Each of two satellite antennas on a vehicle's roof needs a small raised base, 40 a year in all.

The base stands on a flat duct 190 mm wide, over a 70 mm hole through which the antenna's lead goes down. Take the hole's centre on the duct's top as datum. The antenna weighs 0.4 kg and has a disc of 144 mm. Its foot, 40 mm across, has a central M16 × 1 stud 10 mm long, with a 5 mm lock nut below. The nut and the lead's bend want at least 20 mm of free height under the seat.

A radio dome of 50 mm diameter stands 140 mm to one side. No rain may reach the hole, and someone may lean on the antenna with 100 N.

A shallow box, open below, covers the hole and lifts the antenna in one piece. It is folded from 3 mm DC01, with walls on all four sides. Their open corners and lower edges are then welded tight against rain. Walls only as long as their bends would gape 4.2 mm between their inner edges at each corner, too wide for a sound bead in 3 mm sheet, so each wall runs on 2.5 mm past its bend at both ends, which leaves 0.7 mm. Only a small hole stays 4.2 mm wide, between the ends of the bends at each corner of the top; it is filled with weld against a piece of copper held inside.

At 150 × 150 mm it is slightly larger than the antenna's disc, stays within the duct's 190 mm and leaves 40 mm to the radio dome. Its height of 30 mm gives 27 mm inside, enough for the nut and the bend of the lead.

The centre hole is tapped M16 × 1. In 3 mm that is only three turns, which locate the antenna; the lock nut underneath carries the load. Left dry, this joint would let rain creep under the foot and down the thread to the lead's hole, so the foot is bedded in a full ring of neutral-curing silicone as the antenna is screwed down, and the lock nut is tightened before it sets. Laser, press brake and one tap make it, with no tooling for 40 a year.

The part in CadQuery (millimetres):

```python
"""Antenna box, drawn upside down: z = 0 is the antenna's seat, 30 mm above the datum, and z = 30 the lower edge, which stands on the duct."""

from math import sqrt
import cadquery as cq

SKIN_T = 3
ANTENNA_BOX = (150, 150, 30)
WALL_SPARE = 2.5  # the walls run on past their bends, to 0.7 mm from each other, so that the corners can be welded tight

size, _, height = ANTENNA_BOX
bend_r = 2 * SKIN_T  # outside radius; the inside radius is SKIN_T
flat = size - 2 * bend_r
x0, x1 = flat / 2, size / 2
s = sqrt(0.5)

part = (
    cq.Workplane("XY")
    .box(flat, flat, SKIN_T, centered=(True, True, False))
    .faces(">Z")
    .workplane()
    .hole(16)  # tapped M16 x 1; the antenna's foot is bedded in silicone round it
)

# the +x side: a bend, and a square flange wider than the bend
bend = (
    cq.Workplane("XZ")
    .moveTo(x0, 0)
    .threePointArc((x0 + bend_r * s, bend_r - bend_r * s), (x1, bend_r))
    .lineTo(x1 - SKIN_T, bend_r)
    .threePointArc((x0 + SKIN_T * s, bend_r - SKIN_T * s), (x0, SKIN_T))
    .close()
    .extrude(flat / 2, both=True)
)
wall = cq.Workplane("XY", origin=(x1 - SKIN_T / 2, 0, bend_r)).box(
    SKIN_T, flat + 2 * WALL_SPARE, height - bend_r, centered=(True, True, False)
)
side = bend.union(wall)

for k in range(4):
    part = part.union(side.rotate((0, 0, 0), (0, 0, 1), 90 * k))

result = part
```
